The last tool of a cleaning robot is a dust pad, and this part holds it flat on the floor across the robot's width. Heights are from the floor; y is measured from the pad's middle, toward the right.

- The pad is 44 × 500 mm and 8 mm thick, with rounded corners, and sticks on by hook tape.
- Above is a flat steel slide, its underside at 37 mm. Countersunk M4 screws come down through it at y −160, 30 and 160.
- Springs press on the slide with about 25 N.
- A squeegee's screws end 24 mm ahead of the pad's middle line, and castors sweep past 25 mm behind it.
- Damp dust and cleaning water; the pad is pulled off and replaced often.
- 1,000 a year.

25 N on a part 500 mm long calls for stiffness more than strength, above all at the ends, which reach 90 mm past the outer screws. I mould a ribbed tray in glass-filled nylon.

The tray is 44 × 500 mm like the pad, which leaves 2 mm to the squeegee's screws and 3 to the castors. It is 12 mm high, with a 3 mm floor whose flat underside takes the hook tape. One rib, 2.2 mm thick, runs along the middle, and a short one crosses at each screw.

The slide is 17 mm above the tray's rim. Three towers bridge that, 12 mm across at the top, each with a hole for a heat-set brass M4 insert, since a thread cut in plastic would not last. The towers are cored from below, which keeps their walls near the thickness of the ribs and avoids sink marks and voids. Everything draws straight up or down, so the mould needs no slides.

CAD program (build123d, mm):

```python
"""Pad holder. A ribbed tray over the dust pad, with a tower for each of the slide's screws."""

from math import radians, tan
from build123d import *

WALL = 3
ROOT_R = 0.75
MEDIUM = 3
CARRIER_Z = 40
SLIDE_SCREWS = [(0, y) for y in (-160, 30, 160)]
SLIDE_Z = CARRIER_Z - MEDIUM
PAD, PAD_T = (44, 500), 8


def rounded(points, radius):
    """A polygon with rounded corners; a point's third figure is its own radius."""
    with BuildSketch() as s:
        with BuildLine():
            Polyline(*[q[:2] for q in points], close=True)
        make_face()
        for q in points:
            if r := q[2] if len(q) > 2 else radius:
                fillet(s.vertices().sort_by_distance((q[0], q[1], 0))[0], r)
    face = s.sketch.face()
    return face if face.normal_at().Z > 0 else -face


def turned(profile):
    """A solid of revolution about z from a closed profile of (radius, z)."""
    with BuildPart() as p:
        with BuildSketch(Plane.XZ):
            add(rounded(profile, 0))
        revolve(axis=Axis.Z)
    return p.part


def tapered(size, radius, plane, length, draft=1):
    """A rounded rectangle drawn out from a plane, narrowing by the draft."""
    with BuildPart() as p:
        with BuildSketch(plane):
            RectangleRounded(*size, radius)
        extrude(amount=length, taper=draft)
    return p.part


def inside_corners(solid):
    """The edges at which two faces meet in a sharp inside corner."""
    def hollow(edge):
        normals = [face.normal_at(edge @ 0.5) for face in solid.faces() if edge in face.edges()]
        return normals[0].get_angle(normals[-1]) > 45 and solid.is_inside(edge @ 0.5 + (normals[0] - normals[-1]) * 0.05)
    return solid.edges().filter_by(hollow)


INSERT_D = 5.6
INSERT_HOLE = 7


def insert_boss(z0):
    r = INSERT_D / 2
    return turned([(0, z0), (6 + (SLIDE_Z - z0) * tan(radians(1)), z0), (6, SLIDE_Z), (r, SLIDE_Z), (r, SLIDE_Z - INSERT_HOLE), (0, SLIDE_Z - INSERT_HOLE)])


floor = Plane.XY.offset(PAD_T + WALL)
with BuildPart() as p:
    add(tapered(PAD, 16, Plane.XY.offset(PAD_T), 12))
    add(tapered((PAD[0] - 5.6, PAD[1] - 5.6), 13.2, floor, 10, -1), mode=Mode.SUBTRACT)
    add(tapered((2.2, PAD[1] - 3), 1, floor.offset(-0.5), 9.5))
    with Locations(*SLIDE_SCREWS):
        add(tapered((PAD[0] - 3, 2.2), 1, floor.offset(-0.5), 9.5))
        add(insert_boss(PAD_T + 1))
    fillet(inside_corners(p.part).filter_by_position(Axis.Z, PAD_T, PAD_T + 10), ROOT_R)
    with Locations(*SLIDE_SCREWS):
        add(turned([(0, PAD_T), (3.8, PAD_T), (3.4, SLIDE_Z - INSERT_HOLE - 2.5), (0, SLIDE_Z - INSERT_HOLE - 2.5)]), mode=Mode.SUBTRACT)

result = p.part
```
